An action camera rides on the nose of a small drone and is tilted by hand. We need the part between camera and deck. Measure from the deck's top face, on the centre line between the two front screws.

- Deck screws: M3 x 10, at ±14 mm, and at ±15 mm 32 mm further back. They pass the 1.5 mm deck into posts and need at least 4.5 mm of thread.
- Camera foot: two fingers 3 mm thick, centred 3.1 mm either side of the centre line, with round ends 15 mm across, on an M5 thumbscrew that lies crosswise, 17 mm behind the front screws
- The M5 nut, 8 mm across flats, must not turn while the thumbscrew is tightened.
- Round duct lips of radius 42.5 mm, centred 61.5 mm to each side and 21.3 mm behind the front screws, stand 1.5 mm above the deck.
- Load at full climb: 4.2 N, plus knocks
- Quantity: 300 a year

Two camera fingers call for three on the mount, on a base that shares the four deck screws. PA12 powder printing gives this shape without a tool.

The base is 3.6 mm thick, so each screw keeps 10 − 3.6 − 1.5 = 4.9 mm of thread. Its hollow sides stay about 1 mm clear of the duct lips.

The middle finger is 3 mm thick, the outer two 2.4 mm, with 3.2 mm gaps. The pivot is 12 mm above the base. The base rises 2 mm to meet the fingers and spread their root load, which leaves 12 − 7.5 − 2 = 2.5 mm under the camera's round ends. A sideways 4.2 N at the pivot, on the middle finger alone, gives 4.2 x 10 / (15 x 3² / 6) = 1.9 MPa.

A hexagon 8.2 mm across and 1.2 mm deep in one outer finger stops the nut from turning. Strength in a crash is to be tested.

The part in build123d (millimetres):

```python
"""Camera mount. Three fingers for an action camera, on a base that shares the four nose screws.

The origin lies on the deck's top face, on the centre line, 68.5 mm behind the two front screws. The nose points to -y, the left to +x and up is +z.
"""

import math
from build123d import *

M3_CLEAR = 3.2
NOSE_POST = (14, -68.5)
BAY_POST = (15, -36.5)
LOBE_R = 4.2
NOSE_EDGE = [(0, -71, -8.5), (*NOSE_POST, LOBE_R)]
MOUNT_T = 3.6
MOUNT_EDGE = [*NOSE_EDGE, (43, -53.5, -28), (*BAY_POST, LOBE_R), (0, -22.3, -16)]
FINGER_T, FINGER_GAP, FINGER_D, PIVOT_HOLE = 3, 3.2, 15, 5.2
CHEEK_T, FINGER_EDGE_R = 2.4, 0.6
SWELL = [(6, 0), (3, 0.6), (0.8, 2)]  # the base rises to the fingers: distance from them, height
NUT_AF, NUT_DEPTH = 8.2, 1.2  # in the right cheek, keeps the thumbscrew's ISO 4032 M5 nut from turning
PIVOT_Y, PIVOT_H = -51.5, 12


def both_sides(*places):
    """Each place on the left, then its twin on the right."""
    return [(side * x, y) for x, y in places for side in ((1, -1) if x else (1,))]


MOUNT_POSTS = both_sides(NOSE_POST, BAY_POST)


def lobed_outline(left):
    """A symmetric face whose edge runs round the circles (x, y, radius) of its left side and along their tangents."""
    ring = left + [(-x, y, r) for x, y, r in reversed(left) if x]
    tangents = []
    for (x0, y0, r0), (x1, y1, r1) in zip(ring, ring[1:] + ring[:1]):
        heading = math.atan2(y1 - y0, x1 - x0) - math.asin((r1 - r0) / math.hypot(x1 - x0, y1 - y0))
        outward = Vector(math.sin(heading), -math.cos(heading))
        tangents.append((Vector(x0, y0) + outward * r0, Vector(x1, y1) + outward * r1))
    with BuildSketch() as outline:
        with BuildLine():
            for (start, end), (following, _) in zip(tangents, tangents[1:] + tangents[:1]):
                Line(start, end)
                TangentArc(end, following, tangent=end - start)
        make_face()
    return outline.sketch


base, width = lobed_outline(MOUNT_EDGE), FINGER_T + 2 * (FINGER_GAP + CHEEK_T)
swell_z, pivot_z = MOUNT_T + SWELL[-1][1], MOUNT_T + PIVOT_H
with BuildPart() as mount:
    for distance, height in SWELL:
        with BuildSketch(Plane.XY.offset(MOUNT_T + height)), Locations((0, PIVOT_Y)):
            RectangleRounded(width + 2 * distance, FINGER_D + 2 * distance, distance + FINGER_EDGE_R)
    loft()
    extrude(base, swell_z, mode=Mode.INTERSECT)
    extrude(base, MOUNT_T)
    for x, thickness in [(0, FINGER_T), *[(side * (width - CHEEK_T) / 2, CHEEK_T) for side in (1, -1)]]:
        with BuildSketch(Plane.YZ.offset(x)), Locations((PIVOT_Y, pivot_z)):
            Circle(FINGER_D / 2)
            Rectangle(FINGER_D, PIVOT_H, align=(Align.CENTER, Align.MAX))
            Circle(PIVOT_HOLE / 2, mode=Mode.SUBTRACT)
        extrude(amount=thickness / 2, both=True)
    flanks = mount.faces().filter_by(Plane.YZ).filter_by_position(Axis.Z, swell_z, pivot_z)
    fillet([edge for flank in flanks for edge in flank.outer_wire().edges() if edge.center().Z > swell_z + 1], FINGER_EDGE_R)
    with BuildSketch(Plane.YZ.offset(-width / 2)), Locations((PIVOT_Y, pivot_z)):
        RegularPolygon(NUT_AF / 2, 6, major_radius=False)
    extrude(amount=NUT_DEPTH, mode=Mode.SUBTRACT)
    with Locations(*MOUNT_POSTS):
        Hole(M3_CLEAR / 2)

result = mount.part
```
